- Seals a two-cylinder compressor's deck to the valve body, and guides the sliding inlet valves that lie between them.
- Datum: midway between the cylinders; x along the shaft, y across; mm.
- Both faces: 226 long, y from −73 to 67, ends bowed at 900 radius, corners 16.
- Bores: 88, at x = ±47.5. M8 bolts at x = 0 and ±95, y = ±41, about 20 kN each.
- Pins, 4 across, at (±76, −49); signal-air holes, 4 across, at (±95.5, −59).
- Valve over each bore: 0.5 thick; a disc of 42 radius, with a tip 56 wide to y = 47 and a tail 44 wide to y = −67.5. It slides 12 toward +y, and its tip also bends down.
- Arm that slides each valve: in a pocket 2.3 deep in the deck, from under the tail out to x = ±83.5, between y = −68.5 and −43.5. The pocket is open to the cylinder's pressure.
- Pressure up to 17.2 bar; hot air and oil.
- 20,000 a year.

The sheet's thickness sets the valve's room, so it must not creep: 304 stainless steel, 0.6 thick, which leaves 0.1 over the valve. A fluoro-rubber coat seals the fine marks in both faces. It is stamped.

Each window follows the valve through its whole slide, with 1.2 to spare at the ends. The tail has only 0.15 a side and does the guiding. While pumping, about 21 of straight tail is guided and the tip can swing some 1.3 each way, so the window leaves it 2.5 a side. Slid, only about 9 is guided, and the tip may touch.

Between the bores 6.7 of metal remains, and 4.3 behind the tails. Half beads, 0.15 high, run round the signal holes and round each window together with its arm's pocket. The bolts press them flat, so the load gathers where the pressure is. Bolt holes are 9, pin and air holes 4.1.

The part in CadQuery (millimetres):

```python
"""Block gasket."""

from math import atan, cos, sin, sqrt
import cadquery as cq

SIDES = (-1, 1)  # front, rear
M8_CLEAR = 9
BORE = 88
PITCH = 95
CYLINDERS = [(s * PITCH / 2, 0) for s in SIDES]
PLAN_X = 113
PLAN_Y = (-73, 67)
PLAN_R = 16
PLAN_BOW = 900
HEAD_BOLTS = [(x, y) for y in (-41, 41) for x in (-PITCH, 0, PITCH)]
UNLOADER_Y = -59
PLUNGER_TRAVEL = 4
AIR_X = 95.5
PIN_HOLE = 4.1
ARM_R = 5
PIVOT, STUD = cq.Vector(76, -49), cq.Vector(PITCH / 2, -63)
GUIDE = cq.Vector(PIVOT.x + PLUNGER_TRAVEL / 2, UNLOADER_Y)
SWING = 2 * atan(PLUNGER_TRAVEL / 2 / (PIVOT.y - GUIDE.y))
ARM = STUD - PIVOT
SLIDE = PIVOT.y + ARM.y * cos(SWING) - ARM.x * sin(SWING) - STUD.y
PIVOTS, AIR_HOLES = [(s * PIVOT.x, PIVOT.y) for s in SIDES], [(s * AIR_X, UNLOADER_Y) for s in SIDES]
BLOCK_GASKET_T = 0.6
BEAD_FOOT, BEAD_TOP, BEAD_H = 2.5, 1, 0.15  # half beads, drawn free; the head bolts press them flat
VALVE_TIP, VALVE_TAIL = (56, 47), (44, -67.5)  # width, y
SIDE_ROOM, TIP_ROOM, END_ROOM = 0.15, 2.5, 1.2  # the gasket's window guides the inlet valve's tail; while pumping, its tip stays clear of the sides


def patch(x0, x1, y0, y1, radius):
    """A rectangle with rounded corners."""
    return (
        cq.Sketch()
        .push([((x0 + x1) / 2, (y0 + y1) / 2)])
        .rect(abs(x1 - x0), abs(y1 - y0))
        .reset()
        .vertices()
        .fillet(radius)
        .reset()
    )


def plan(height):
    """The outline that deck, gaskets, valve body and head share."""
    y0, y1 = PLAN_Y
    x0, x1 = [sqrt(PLAN_BOW**2 - y**2) - (PLAN_BOW - PLAN_X) for y in PLAN_Y]
    return (
        cq.Workplane("XY")
        .moveTo(-x0, y0)
        .lineTo(x0, y0)
        .threePointArc((PLAN_X, 0), (x1, y1))
        .lineTo(-x1, y1)
        .threePointArc((-PLAN_X, 0), (-x0, y0))
        .close()
        .extrude(height)
        .edges("|Z")
        .fillet(PLAN_R)
    )


def valve_window():
    """The inlet valve's edge with its slide and the room round it: the window that guides it."""
    (tip, top), (tail, bottom) = VALVE_TIP, VALVE_TAIL
    tip, tail = tip / 2 + TIP_ROOM, tail / 2 + SIDE_ROOM
    return (
        cq.Sketch()
        .push([(0, 0), (0, SLIDE)])
        .circle(BORE / 2 + SIDE_ROOM)
        .reset()
        .face(patch(-tip, tip, 0, top + SLIDE + END_ROOM, 5))
        .face(patch(-tail, tail, bottom - END_ROOM, 0, 5))
        .clean()
        .vertices()
        .filter(lambda v: 20 < abs(v.Y) < 46)
        .fillet(6)
        .reset()
    )


def beads(rooms):
    """A gasket's raised lands round the rooms that it seals."""
    lands = []
    for room in rooms:
        rim = room.outerWire()
        foot = rim.offset2D(BEAD_FOOT)[0]
        top = rim.offset2D(BEAD_TOP)[0].moved(cq.Location((0, 0, BEAD_H)))
        lands.append(cq.Solid.makeLoft([foot, top], True))
    return lands


def hole_beads(points, d):
    """The raised lands round small round holes."""
    return [
        cq.Solid.makeCone(d / 2 + BEAD_FOOT, d / 2 + BEAD_TOP, BEAD_H, cq.Vector(x, y, 0))
        for x, y in points
    ]


def deck_rooms_plan():
    """Each valve's window with its arm's pocket, which shares the cylinder's pressure."""
    rooms = cq.Sketch().push(CYLINDERS).face(valve_window()).reset()
    for s in SIDES:
        rooms = rooms.face(patch(s * STUD.x, s * (GUIDE.x + ARM_R + 0.5), VALVE_TAIL[1] - END_ROOM, 0, 5))
    return rooms.clean()


thickness = BLOCK_GASKET_T

lands = beads(deck_rooms_plan()) + hole_beads(AIR_HOLES, PIN_HOLE)
gasket = plan(thickness)
for land in lands:
    gasket = gasket.union(land.moved(cq.Location((0, 0, thickness)))).cut(land)

windows = cq.Sketch().push(CYLINDERS).face(valve_window()).reset()
holes = (
    cq.Workplane("XY")
    .pushPoints(HEAD_BOLTS)
    .circle(M8_CLEAR / 2)
    .pushPoints(PIVOTS + AIR_HOLES)
    .circle(PIN_HOLE / 2)
    .extrude(2 * thickness)
)

result = gasket.cut(cq.Workplane("XY").placeSketch(windows).extrude(2 * thickness)).cut(holes)
```
